Hold a drone's landing leg against the underside of its belly plate.

- Datum: leg axis along z; y points up to the plate.
- The leg is a 12 mm tube with a 1 mm wall. It touches the plate at y = 6.
- The plate is 3 mm thick, with M3 nuts fixed on its upper side at x = ±12.5.
- Each side of a leg is held at two places, 38 mm apart.
- In a hard landing on one leg end, 270 N pushes up about 170 mm outside the outer place. The inner one is then pulled from the plate with up to 1,200 N.
- The leg must not slide or turn, and its thin wall must not be dented.
- Screws can be reached only from below. Wet grass and grit.
- 480 a year.

The clamp must resist a 1,200 N pull and still grip a thin tube evenly. I mill it from 6061-T6 flat bar, as a saddle 34 mm wide and 10 mm along the leg.

A 12.2 mm round seat supports the lower half of the tube, with 0.1 mm all round for epoxy. The clamp's top lies at y = 6, so the ears stop on the plate and the screws can't squeeze the tube. A gap there would dent the leg: the flat plate meets the tube only along a line, where 10 mm of its 7075-T6 wall starts to yield at about 1,000 N, and two M3 screws at normal torque press with some 3,000 N.

Thickened epoxy in the seat keeps the leg from sliding or turning. It also fills the corners between the leg, the clamp and the plate. In a hard landing the outer place is pressed against the plate with 270 + 1,200 = 1,470 N, too much for the bare line, and the filled corners spread it. The screws are tightened while the epoxy is wet, and wax on the plate lets the leg come off again.

Between screws 25 mm apart, 1,200 N gives 7.5 N·m at the middle. The 5.9 mm of metal under the seat, 10 mm wide, then sees 129 MPa, under half the alloy's yield.

The screw heads sit in 6.5 mm counterbores that end 1 mm below the leg's axis. M3 x 12 screws then reach through the plate's nuts. The sides slope in below the ears, with 4 mm rounds, which removes metal that carries little.

CAD program (build123d, mm):

```python
"""Leg clamp. The leg runs along z through the origin; +y is toward the belly plate."""

from build123d import *

M3_CLEAR = 3.4
LEG_D = 12
CLAMP_T = 10
CLAMP_W = 34
CLAMP_EAR = 8
CLAMP_BACK = 6
GLUE = 0.1  # epoxy round the leg; it also fills the corners under the plate
CLAMP_SCREW_X = 12.5
CLAMP_BORE_D, CLAMP_SEAT = 6.5, 1  # counterbores, to just below the axis of the leg

top, back = LEG_D / 2, LEG_D / 2 + CLAMP_BACK  # the ears stop on the plate
with BuildPart() as clamp:
    with BuildSketch() as outline:
        Polygon((-CLAMP_W / 2, top), (-CLAMP_W / 2, top - CLAMP_EAR), (-LEG_D / 2, -back), (LEG_D / 2, -back), (CLAMP_W / 2, top - CLAMP_EAR), (CLAMP_W / 2, top), align=None)
        fillet(outline.vertices().filter_by(lambda v: v.Y < 0), 4)
        with Locations((0, LEG_D / 2)):
            SlotCenterToCenter(LEG_D, LEG_D + 2 * GLUE, rotation=90, mode=Mode.SUBTRACT)
    extrude(amount=CLAMP_T / 2, both=True)
    with Locations(*[Location((side * CLAMP_SCREW_X, -back, 0), (90, 0, 0)) for side in (-1, 1)]):
        CounterBoreHole(M3_CLEAR / 2, CLAMP_BORE_D / 2, back - CLAMP_SEAT)

result = clamp.part
```
